We need the piece that joins a ball joint on the forearm to a length adjuster running over the back of the hand. There are four in a device, 160 a year.

Datum: the ball's centre, X along the rod, Z up.
- The ball is two halves with a flat top at Z = 6.1. Their common pocket is 7 mm (X) × 4.6 mm (Y) and 8.4 mm deep. An M2 screw clamps across it along Y at Z = 1.7.
- The adjuster's axis lies at Z = 24.5. Its M5 stud enters at X = 51.5 and reaches in up to 35.5 mm. It runs in a metal bush of 6.9 × 16 mm, sunk 1 mm.
- Socket petals stand round the ball to a radius of 12.8 mm and up to Z = 3.6. The rod must pitch 30° each way before it touches them.
- The neighbouring rods are 12.5 mm away on either side.

The load is 50 N, push or pull, on a line from the ball's centre that rises 1.4 to 2° from X, depending on the adjuster. Use is indoors.

The load's line passes through the ball, well below the rod, so this piece mainly bends. PLA is printed on its side, so that the layers follow the bend and the stress stays within them. The holes for stud, bush and screw are drilled afterwards.

The sleeve is 10.2 mm thick, which leaves 2.3 mm to the next rod and 1.6 mm of wall round the bush's 7 mm seat. At the seat's inner end, 1.18 N·m on 81 mm³ gives 15 MPa, where PLA bears about 45.

A bend of 14 mm radius leaves 37.5 mm of straight sleeve, just enough for a bore 37 mm deep.

The foot tapers to 8.6 mm at the ball to gain pitch between the petals. Under it a tenon of 6.9 × 4.6 mm goes between the ball halves. It is 8 mm long, 0.4 mm short of the pocket's floor, so the shoulder carries.

The model, in CadQuery:

```python
"""Elbow. Origin at the ball's centre; the rod runs along X."""

import cadquery as cq

EDGE = 0.4  # broken edges and lead-ins on printed pieces
BALL_FLAT = 6.1
BALL_W = 12
MORTISE_L, MORTISE_W, MORTISE_R, MORTISE_DEPTH = 7, 4.6, 0.6, 8.4
SCREW_UP = 1.7
SCREW_CLEAR = 2.2  # through both ball halves and the tenon, so that screw and nut draw all three together
SLEEVE_D = 10.2
RISE, RUN, BEND_R = 24.5, 51.5, 14
FOOT_L, FOOT_W, FOOT_FLAT_H = 8.6, 7.6, 6  # the foot tapers to the ball, and has a flat on either side
TENON_PLAY, TENON_SHORT = 0.1, 0.4  # along the rod, and under the tip; across it the halves are clamped on the tenon
STUD_BORE, STUD_BORE_DEPTH = 5.5, 37
SEAT_D = 7
INSERT_L, INSERT_SINK, INSERT_LEAD = 16, 1, 0.3


def stud_bore():
    """The seat of an insert with its lead-in, and the room for the stud behind it, from z = 0 down."""
    return (
        cq.Workplane("XZ")
        .polyline([
            (0, 0),
            (SEAT_D / 2 + INSERT_LEAD, 0),
            (SEAT_D / 2, -INSERT_LEAD),
            (SEAT_D / 2, -INSERT_SINK - INSERT_L),
            (STUD_BORE / 2, -INSERT_SINK - INSERT_L),
            (STUD_BORE / 2, -STUD_BORE_DEPTH),
            (0, -STUD_BORE_DEPTH),
        ])
        .close()
        .revolve(360, (0, 0), (0, 1))
    )


bore, knee = stud_bore(), RISE - BEND_R

bend = (
    cq.Workplane("XY", origin=(0, 0, knee))
    .circle(SLEEVE_D / 2)
    .revolve(90, (BEND_R, 0), (BEND_R, 1))
)
sleeve = (
    cq.Workplane("YZ", origin=(BEND_R, 0, RISE))
    .circle(SLEEVE_D / 2)
    .extrude(RUN - BEND_R)
    .faces(">X")
    .edges()
    .chamfer(EDGE)
)
foot = cq.Workplane(
    obj=cq.Solid.makeCone(FOOT_L / 2, SLEEVE_D / 2, knee - BALL_FLAT, pnt=cq.Vector(0, 0, BALL_FLAT))
)
flat = (
    cq.Workplane("YZ", origin=(0, 0, BALL_FLAT))
    .polyline([(FOOT_W / 2, 0), (SLEEVE_D, 0), (SLEEVE_D, FOOT_FLAT_H), (SLEEVE_D / 2 + EDGE, FOOT_FLAT_H)])
    .close()
    .extrude(SLEEVE_D, both=True)
)
tenon = (
    cq.Workplane("XY", origin=(0, 0, BALL_FLAT))
    .rect(MORTISE_L - TENON_PLAY, MORTISE_W)
    .extrude(TENON_SHORT - MORTISE_DEPTH)
    .edges("|Z")
    .fillet(MORTISE_R)
    .faces("<Z")
    .edges()
    .chamfer(EDGE)
)
screw = (
    cq.Workplane("XZ", origin=(0, 0, SCREW_UP))
    .circle(SCREW_CLEAR / 2)
    .extrude(BALL_W / 2, both=True)
)

result = (
    bend.union(sleeve)
    .union(foot)
    .cut(flat)
    .cut(flat.mirror("XZ"))
    .union(tenon)
    .cut(screw)
    .cut(bore.rotate((0, 0, 0), (0, 1, 0), 90).translate((RUN, 0, RISE)))
)
```
